On the front of a sewing machine's head the needle thread runs up to the take-up lever and down again. Two small guides, one for each run, keep it off the enamel. Please design the guide; we need 40,000 a year, two per machine. It stands in a hole 1.55 mm in diameter, in a wall 5 mm thick, square to the head's face, which is the datum. The thread should pass about 11 mm out from that face, running along it. The holes are 17 mm apart across the head, so a guide may reach 12 mm sideways. The thread pulls on it with up to 3 N and rubs on it at every stitch. The user must be able to lay the thread in from the side, without threading an end through, and it must not jump out while sewing.

A closed eye would need threading, so the guide is an open spiral of bent wire. I use 1.5 mm stainless steel 304: it suits the hole, and there is no plating for the thread to wear through.

From an 18 mm straight shank the wire turns back through a half circle of 4 mm radius, runs 2 mm, then turns inwards through another of 2 mm radius and ends in a 2.5 mm leg. The thread slips up a 2.5 mm gap beside the shank, over the end of that leg and down into a pocket 2.5 mm wide. Pulled tight, it lies in the small bend and has no straight way out.

With 4 mm of shank in the hole, set in retaining compound, the pocket's floor is 10.75 mm from the face. At the root, 3 N x 11 mm on a 1.5 mm wire gives 33 / 0.33 = 100 MPa. The weak point is the short bonded length. Tumbling rounds the cut ends.

CAD program (FreeCAD, mm):

```python
"""Thread guide. z = 0 is the shank's end in the hole; the head's face is at z = 4."""

import FreeCAD as App
import Part
from FreeCAD import Vector

GUIDE_WIRE = 1.5
d = GUIDE_WIRE

path = Part.Wire([
    Part.makeLine(Vector(0, 0, 0), Vector(0, 0, 18)),
    Part.Arc(Vector(0, 0, 18), Vector(4, 0, 18 + 4), Vector(2 * 4, 0, 18)).toShape(),
    Part.makeLine(Vector(8, 0, 18), Vector(8, 0, 16)),
    Part.Arc(Vector(8, 0, 16), Vector(8 - 2, 0, 16 - 2), Vector(8 - 2 * 2, 0, 16)).toShape(),
    Part.makeLine(Vector(4, 0, 16), Vector(4, 0, 16 + 2.5)),
])

profile = Part.Wire([Part.makeCircle(d / 2)])
result = path.makePipeShell([profile], True, False)
Part.show(result)
```
